Each pole of a 200 A three-pole switch has two copper blades, 2 mm thick, gripping a 5 mm copper terminal between them. We need the part that holds each pair together and lets it swing 45°. All these holes are 6 mm.

The same part is used again 32 mm along the blades. There a moulded link with a 4.4 mm boss and a 6.2 mm hole sits between them, and the blades are still 5 mm apart.

Outside one blade comes a stack of five disc springs, 12.5 x 6.2 mm. It is 4 mm high when free and gives 130 N at 2.9 mm. A 12 x 1 mm washer with a 4.3 mm hole covers it. The spring force must not depend on the fitter.

If a contact welds, the link pulls with up to 1.6 kN (48 N m at a lever of 30 mm). Use is dry and indoors. We need 7,200 a year.

The spring force has to be built into the part, so I use a rivet with a shoulder that stops the washer. Its length is the stack at working height: 2 + 5 + 2 + 2.9 = 11.9 mm. An error of 0.1 mm changes the force by about 6 N. The discs are 0.35 mm thick with 0.45 mm of cone height, and such springs soften as they flatten: at 2.9 mm the stack's rate is about 59 N/mm, half the mean of 130 / 1.1 = 118 N/mm.

The shoulder is also the bearing. At 5.9 mm it turns freely in the 6 mm holes and guides the disc springs. A welded contact loads it in two shear planes: 1,600 / (2 x 27.3) = 29 MPa.

A 12 mm head, 2 mm thick, bears on the far blade. At the other end a 4 mm tail passes through the washer and is spread to 6 mm. The washer rests on the step, so the riveting force doesn't squeeze the springs.

Cold heading forms head, shoulder and tail from wire without chips, which suits 7,200 a year. C10C is soft enough to be headed and then riveted over.

The model, in CadQuery:

```python
"""Blade rivet. Its plain shoulder is the blades' bearing, and its length sets their springs."""

import cadquery as cq

COPPER = 5
LEAF_T = 2
BLADE_HOLE = 6
DISC_H = 2.9
BLADE_FACE = COPPER / 2 + LEAF_T
RIVET_HEAD_H = 2
BLADE_RIVET = (BLADE_HOLE - 0.1, 2 * BLADE_FACE + DISC_H, 4, 1, 12)


def stepped_rivet(d, shoulder, tail, grip, head, blank=False):
    set_d, set_h = 1.5 * tail, tail / 3
    rivet = (
        cq.Workplane("XY")
        .circle(d / 2)
        .extrude(shoulder)
        .faces(">Z")
        .workplane()
        .circle(head / 2)
        .extrude(RIVET_HEAD_H)
        .faces("<Z")
        .workplane()
        .circle(tail / 2)
        .extrude(grip)
        .faces("<Z")
        .workplane()
    )
    if blank:
        return rivet.circle(tail / 2).extrude(set_h * (set_d / tail) ** 2)
    return rivet.circle(set_d / 2).extrude(set_h)


result = stepped_rivet(*BLADE_RIVET)
```
